Design the piece that joins a drone's arm to its body. The arm is a 25 mm (h9) tube lying midway between two 2 mm plates, whose inner faces are 38 mm apart.

Take the datum on the tube's axis at the piece's centre. Both plates have holes for M3 countersunk screws at ±13.5 along the arm and ±14.5 across it; the screws reach 6 mm past the plate. Each plate also has a 20 mm opening over the centre. The tube has a 3.1 mm hole there, top and bottom, to keep it from turning. Its inner end must sit 18.5 mm inboard of centre.

A 19 x 9 mm plug passes through tube and piece. You have 34 mm inboard, 22 mm outboard and 40 mm of width.

The rotor lifts with 50 N, 302 mm outboard. The arm and this piece are replaced together. Outdoor use, 3,600 a year.

The moment is 50 x 0.302 = 15.1 N m. Over the plates' 40 mm spacing that is 378 N in each, or 95 N across each screw, which M3 carries easily.

The section stays the same along the arm, so at 3,600 a year I extrude it in 6063-T6 and saw it to 40 mm. It is a 38 mm box with 1.8 mm walls. Corner bosses give the plate screws their thread. A 29 mm ring holds the tube, joined to the box by 8 mm necks and 2 mm webs.

The extruded bore is 24.2 mm. Boring it to 25.15 mm for 38.5 mm leaves a 1.5 mm shoulder that stops the tube and still passes the plug. Epoxy fills the 0.075 mm gap over some 30 cm².

One countersunk M3 hole through each neck takes a screw whose tip pegs the tube. Its head lies flush, so the socket slides out between the plates.

The model, in FreeCAD:

```python
"""Root socket."""

import FreeCAD as App
import Part
from FreeCAD import Vector

BODY_GAP = 38
SINK_D = 6.72
SOCKET_SCREW_X, SOCKET_SCREW_Y = 13.5, 14.5
SOCKET_L, SOCKET_W, SOCKET_WALL = 40, 38, 1.8
SOCKET_RING_D, SOCKET_NECK, SOCKET_WEB = 29, 8, 2
SOCKET_BOSS_W, SOCKET_BOSS_H = 7.5, 5.5
PROFILE_FILLET, LEAD_IN = 0.6, 0.4
SOCKET_SEAT, SHOULDER_D, SHOULDER_L = 25.15, 24.2, 1.5  # the tube is bonded into the seat, against the shoulder
SOCKET_HOLES = [(i * SOCKET_SCREW_X, j * SOCKET_SCREW_Y) for i in (-1, 1) for j in (-1, 1)]

X = Vector(1, 0, 0)


def bar(width, height, y=0, z=0):
    """A bar along the whole socket, centred on y, z."""
    return Part.makeBox(SOCKET_L, width, height, Vector(-SOCKET_L / 2, y - width / 2, z - height / 2))


def socket_profile():
    """The extrusion: a box with four screw bosses, and a ring on two necks and two webs."""
    start = Vector(-SOCKET_L / 2, 0, 0)
    profile = bar(SOCKET_W, BODY_GAP).cut(bar(SOCKET_W - 2 * SOCKET_WALL, BODY_GAP - 2 * SOCKET_WALL))
    parts = [
        bar(SOCKET_BOSS_W, SOCKET_BOSS_H, i * (SOCKET_W - SOCKET_BOSS_W) / 2, j * (BODY_GAP - SOCKET_BOSS_H) / 2)
        for i in (-1, 1)
        for j in (-1, 1)
    ]
    parts.append(Part.makeCylinder(SOCKET_RING_D / 2, SOCKET_L, start, X))
    parts.append(bar(SOCKET_NECK, BODY_GAP))
    parts.append(bar(SOCKET_W, SOCKET_WEB))
    profile = profile.multiFuse(parts).removeSplitter()
    corners = [e for e in profile.Edges if e.BoundBox.XLength > SOCKET_L / 2]
    profile = profile.makeFillet(PROFILE_FILLET, corners)
    return profile.cut(Part.makeCylinder(SHOULDER_D / 2, SOCKET_L, start, X))


socket = socket_profile()
mouth = Vector(SOCKET_L / 2, 0, 0)
socket = socket.cut(Part.makeCylinder(SOCKET_SEAT / 2, SOCKET_L - SHOULDER_L, mouth, -X))
socket = socket.cut(Part.makeCone(SOCKET_SEAT / 2 + LEAD_IN, SOCKET_SEAT / 2, LEAD_IN, mouth, -X))
for side in (1, -1):
    top = Vector(0, 0, side * BODY_GAP / 2)
    down = Vector(0, 0, -side)
    socket = socket.cut(Part.makeCylinder(3 / 2, BODY_GAP / 2, top, down))
    socket = socket.cut(Part.makeCone(SINK_D / 2, 3 / 2, (SINK_D - 3) / 2, top, down))
    for x, y in SOCKET_HOLES:
        socket = socket.cut(Part.makeCylinder(3 / 2, SOCKET_BOSS_H + 1, top + Vector(x, y, 0), down))

result = socket
Part.show(result)
```
